Design the outer body of a gas-loaded cylinder that balances a robot's arm. It swings on two opposite trunnion bosses, 79.8 mm in diameter, between two ears 308 mm apart. Flat end plates close it 185 mm behind the trunnion axis and 365 mm ahead of it, drawn together by three M16 rods on a 300 mm circle. Each plate takes the body's end in a round recess, 3 mm deep and 0.6 mm wider than the body. Inside, a barrel of 80 mm lies on the centre line, with an 86 mm accumulator 87 mm to either side of it that reaches 228 mm back from the front plate. The cylinder's pull, up to 37 kN, runs from the rear plate through this body into the trunnions. 400 a year are made, for a dusty hall.

The contents and the tie rods leave a narrow choice of diameter. The accumulators reach 87 + 43 = 130 mm from the centre, and the rods begin at 142 mm. A tube of 280 mm with a 5 mm wall is 135 mm in radius inside and 140 mm outside, so it clears both, and it leaves 14 mm to each ear. Stock pipe has no such size: 273 mm with this wall would leave the accumulators only 1.5 mm, and the next, 323.9 mm, would run into the rods.

So the body is rolled from 5 mm plate and butt-welded through its full thickness, with the seam a quarter turn from the bosses and clear of the rods, then rolled again to round it. Its ends are faced to a length of 550 mm and skimmed to no more than 280 mm across, so that they enter the recesses. Two 80 mm holes take the bosses, 185 mm from the rear end. The accumulators end 137 mm ahead of the trunnion axis, well clear of the bosses.

The weakest section is at the two holes, where about 3,500 mm² of wall remains. The 37 kN presses it with about 11 MPa, before the tie rods' own tension. S355 can be welded, as the seam and the bosses ask.

The model, in FreeCAD:

```python
"""Balancer drum. z = 0 is its rear end and z runs forward, so the trunnion axis lies at z = 185; DRUM_Z counts from that axis."""

import FreeCAD as App
import Part
from FreeCAD import Vector

DRUM_D, DRUM_T, DRUM_Z = 280, 5, (-185, 365)
Y = Vector(0, 1, 0)

BOSS_D = 80


def make_balancer_drum():
    length = DRUM_Z[1] - DRUM_Z[0]
    drum = Part.makeCylinder(DRUM_D / 2, length).cut(Part.makeCylinder(DRUM_D / 2 - DRUM_T, length))
    seats = [Part.makeCylinder(BOSS_D / 2, 17, side * 124 + Vector(0, 0, -DRUM_Z[0]), side) for side in (Y, -Y)]
    return drum.cut(seats)


result = make_balancer_drum()
Part.show(result)
```
